A single-speed bicycle's chain is tightened by moving the rear axle back in its slots. One small puller on each side should draw the axle back and hold its place until the axle nuts are tight. Distances run rearward from the axle's normal position.

- Axle: 9.525 mm, passing through the puller. It may be set up to 8 mm either way.
- Abutment: a 2.66 mm cap on the frame's rear edge, its near face at 24 mm, with a 4.3 mm hole.
- Adjustment: an M4 locknut, 5 mm high, behind the cap.
- Room across the axle's length: 4 mm, between the frame and the stand's plate.
- Pull: 100 N. The axle nuts take the pedalling load.
- Wet and salt; 200,000 a year.

The 4 mm gap and the M4 nut both suit a 4 mm wire, bent into an eye at one end and threaded at the other. A wire bender makes it in one pass, without welding.

The eye's inside is 10 mm, so it drops over the 9.525 mm axle. A short reverse bend brings the tail onto the eye's centre line, and the pull runs straight through the axle. The eye isn't closed: at 100 N its wire bends with 100 × 7 = 700 N·mm, or 111 MPa, which S235 carries.

The tail ends 40 mm from the axle, and its last 23 mm are threaded. With the axle 8 mm forward, the end still comes just through the nut. With it 8 mm back, the nut still has thread to run on. Zinc protects the wire.

The part in CadQuery (millimetres):

```python
"""Chain adjuster."""

from math import acos, cos, degrees, radians, sin
import cadquery as cq

WIRE = 4
WIRE_BEND = 6
EYE = 7
LENGTH = 40


def on_eye(angle):
    return EYE * cos(radians(angle)), EYE * sin(radians(angle))


# A wire's centre line: a round eye about the origin, a neck onto the X axis, then the shank
neck = degrees(acos(WIRE_BEND / (EYE + WIRE_BEND)))
start = on_eye(-22)
path = (
    cq.Workplane("XY")
    .moveTo(*start)
    .threePointArc(on_eye(-22 - (248 + neck) / 2), on_eye(-270 - neck))
    .tangentArcPoint(((EYE + WIRE_BEND) * sin(radians(neck)), 0), relative=False)
    .lineTo(LENGTH, 0)
)

wire_end = cq.Plane(
    origin=(*start, 0),
    xDir=(0, 0, 1),
    normal=(sin(radians(-22)), -cos(radians(-22)), 0),
)
result = cq.Workplane(wire_end).circle(WIRE / 2).sweep(path)
```
